- 6,000 a year; one closes each end of a carriage that slides on a prism rail in cardboard dust.
- It holds an oiled felt against the rail.
- Datum: the carriage's end face, and the cylinder's bore axis beside it; y toward the table, z upward.
- The end face runs from y = 22.5 to 53 and covers at least z = ±32. A channel opens in it round the rail, from y = 25.5 to 40.5 and z = -28.5 to 31.3. The slide elements in it end 0.4 mm short of the face when centred, and the plate must keep them in. It has M4 threads at y = 45.5, z = ±27.5, and an M5 grease nipple at y = 46.5, z = -14. At the other end the plate is turned over, so the nipple keeps its place on the plate.
- The rail's head is centred at y = 33, 47 mm across, with its top at y = 39. Its neck is 36 mm wide and joins the barrel.
- The felt is 3 mm thick, with a rim 3.2 mm wide round the head, and must be lightly squeezed.
- Air fittings leave 8 mm beyond the end face at the stop, within 10 mm of z = 0, and 12 mm farther out.
- No guide load; up to 1 m/s.

The plate carries no guide load but needs a shaped pocket and several holes, so it is moulded in acetal and used without machining. Should it touch the rail, it won't score it.

It is 5 mm thick, inside the 8 mm left by the fittings, and 28.5 x 64 mm, just within the carriage's end. The screw heads reach 9 mm and the nipple 10 mm, but they lie farther out, inside the 12 mm left there. The window follows the rail's head with 0.3 mm of clearance and stays open toward the barrel for the neck. Only the felt rubs.

The felt's pocket is 2.5 mm deep for 3 mm of felt, so the two M4 screws squeeze it by 0.5 mm where it meets the carriage, a strip 1.7 mm wide along its top. The remaining 2.5 mm of plate backs it. At the sides the felt faces the slide elements: there the squeeze is only 0.1 mm with them centred, and up to 0.3 mm of slack at one end if they have shifted. The squeezed strip and the pocket's walls still hold the felt, but its sides miss the light squeeze it must have. The pocket must be 2.1 mm deep instead: that squeezes the top by 0.9 mm, and the sides by 0.5 mm with the elements centred and 0.1 mm at worst. Outside the pocket, the plate overlaps the elements' ends and keeps them in.

Clearance holes of 4.5 mm take the screws, and one of 5.5 mm takes the nipple. Shallow cells on the hidden side core out the thicker areas. The outer edges have 1° of draft and a 0.5 mm radius.

The model, in build123d:

```python
"""Wiper plate. Along x, from the carriage's end face."""

from math import sqrt
from build123d import *

CLEAR = {3: 3.4, 4: 4.5, 5: 5.5}
ROOT_R = 0.5  # small radius on mouldings
MOULD_DRAFT = 1
LEAST_DRAFT = 0.6
RAIL_W = 47
RAIL_TOP = 39
PRISM_Y = 33
PRISM_NOSE = 1.2
PRISM_FOOT_Y = 28.4
RAIL_NECK_W = 36
TABLE_W = 64
END_SCREW_M = 4
END_SCREW_Y = 45.5
END_SCREW_Z = 27.5
NIPPLE_M = 5
NIPPLE_Y = 46.5
NIPPLE_Z = -14
END_PLATE_T, END_PLATE_Y0, END_PLATE_Y1, END_PLATE_CORNER_R, END_PLATE_PLAY = 5, 23.5, 52, 1.5, 0.3
FELT_T = 3
FELT_WIDE = 3.2
FELT_SQUEEZE = 0.5
FELT_Y0 = 25.2
FELT_PLAY = 0.1
FELT_CORNER_R = 1
END_CELL_Y, END_CELL_H, END_CELLS = 47.2, 6, ((-21, 4.4), (-2, 14.4), (15.3, 15.8))  # z and length of each
END_CORES = ((39.5, 4.5), (27.3, 3.6))  # y and diameter


def prism_points(grow=0.0, foot=PRISM_FOOT_Y):
    """The rail's head, grown all round; its faces stand at 45 degrees."""
    apex = RAIL_W / 2 + PRISM_NOSE / 2 + grow * sqrt(2)
    nose, top = RAIL_W / 2 + grow, RAIL_TOP + grow
    upper = [(top, apex - (top - PRISM_Y)), (PRISM_Y + apex - nose, nose), (PRISM_Y - apex + nose, nose), (foot, apex - (PRISM_Y - foot))]
    return upper + [(y, -z) for y, z in reversed(upper)]


def rail_window(grow):
    """The opening of a wiper round the rail, open toward the barrel."""
    with BuildSketch() as window:
        Polygon(*prism_points(grow, PRISM_FOOT_Y - END_PLATE_PLAY), align=None)
        Rectangle(2 * PRISM_Y, RAIL_NECK_W + 4 * END_PLATE_PLAY)
    return window.sketch


def felt_pocket():
    with BuildSketch() as pocket:
        Polygon(*prism_points(FELT_WIDE + FELT_PLAY, FELT_Y0 - FELT_PLAY), align=None)
        fillet(pocket.vertices(), FELT_CORNER_R)
    return pocket.sketch


window, pocket = rail_window(END_PLATE_PLAY), felt_pocket()
with BuildPart() as plate:
    with BuildSketch(Plane.YZ):
        with Locations((END_PLATE_Y0, 0)):
            RectangleRounded(END_PLATE_Y1 - END_PLATE_Y0, TABLE_W, END_PLATE_CORNER_R, align=(Align.MIN, Align.CENTER))
    extrude(amount=END_PLATE_T, taper=MOULD_DRAFT)
    fillet(plate.faces().sort_by(Axis.X)[-1].edges(), ROOT_R)
    with BuildSketch(Plane.YZ):
        add(pocket)
        for z, length in END_CELLS:
            with Locations((END_CELL_Y, z)):
                RectangleRounded(END_CELL_H, length, 2 * ROOT_R)
        for y, d in END_CORES:
            with Locations((y, END_SCREW_Z), (y, -END_SCREW_Z)):
                Circle(d / 2)
    extrude(amount=FELT_T - FELT_SQUEEZE, mode=Mode.SUBTRACT)
    extrude(Plane.YZ * window, END_PLATE_T, dir=(1, 0, 0), mode=Mode.SUBTRACT)
    with BuildSketch(Plane.YZ):
        with Locations((END_SCREW_Y, END_SCREW_Z), (END_SCREW_Y, -END_SCREW_Z)):
            Circle(CLEAR[END_SCREW_M] / 2)
        with Locations((NIPPLE_Y, NIPPLE_Z)):
            Circle(CLEAR[NIPPLE_M] / 2)
    extrude(amount=END_PLATE_T, taper=LEAST_DRAFT, mode=Mode.SUBTRACT)

result = plate.part
```
